The drive of a spin coater sits on a plate above the machine's base. Four supports, one near each corner, hold the two apart.

- Distance between the base's top and the plate's underside: 46 mm, the same at all four, as they set the spindle upright.
- From below, a countersunk M5 × 16 screw comes through the 6.35 mm base; from above, an M5 × 16 cap screw comes through the 7.94 mm plate. Both lie on the support's axis.
- The axis is 8 mm from two edges of the plate, and the support must not stand out past them.
- Drive and bowl weigh about 3 kg together. The spindle turns at up to 10,000 rpm, and a wafer 1 mm off centre pulls round with about 11 N.
- The supports are also the earth path from the spindle to the base.
- 1,200 a year, in a dry housing at 15 to 35 °C.

Stiffness matters here more than strength. Each support is a plain round post, 12.7 mm in diameter and 46 mm long, turned from aluminium 6061 bar with both ends faced.

If its ends are held square, one post resists sideways with 12 × 69,000 × 1,277 / 46³ = 10.9 kN/mm. Four of them under 3 kg give a natural frequency of about 600 Hz, against 167 Hz at 10,000 rpm. The screwed joints will lower that, so it is to be tested.

Both ends have an M5 thread 12 mm deep in a 15 mm core hole. The screws enter by 9.7 mm from below and 8.1 mm from above, so neither bottoms before it clamps. Some solid metal remains between the holes. As both ends are alike, the post can't be fitted upside down.

The edges are chamfered 0.5 mm. The surface stays bare, because a coating would break the earth path.

CAD program (FreeCAD, mm):

```python
"""Post."""

import math
import FreeCAD as App
import Part
from FreeCAD import Vector


def tan(angle):
    return math.tan(math.radians(angle))


RIGHT = Vector(1, 0, 0)
G18 = 9.728  # G1/8, ISO 228
TAP_DRILL = {2: 1.6, 3: 2.5, 4: 3.3, 5: 4.2, G18: 8.8}
EDGE = 0.5
POST_D = 12.7
POST_H = 46
POST_THREAD = (5, 12, 15)


def tapped(size, depth, drill_depth):
    """A blind thread down from z = 0, with its core hole."""
    core = TAP_DRILL[size]
    tip = core / 2 / tan(59)
    thread = Part.makeCylinder(size / 2, depth, Vector(0, 0, -depth))
    drill = Part.makeCylinder(core / 2, drill_depth - depth, Vector(0, 0, -drill_depth))
    point = Part.makeCone(0, core / 2, tip, Vector(0, 0, -drill_depth - tip))
    return thread.multiFuse([drill, point]).removeSplitter()


height = POST_H

post = Part.makeCylinder(POST_D / 2, height)
post = post.makeChamfer(EDGE, [e for e in post.Edges if isinstance(e.Curve, Part.Circle)])

hole = tapped(*POST_THREAD)
post = post.cut(hole.translated(Vector(0, 0, height)))
post = post.cut(hole.rotated(Vector(0, 0, 0), RIGHT, 180))

result = post
Part.show(result)
```
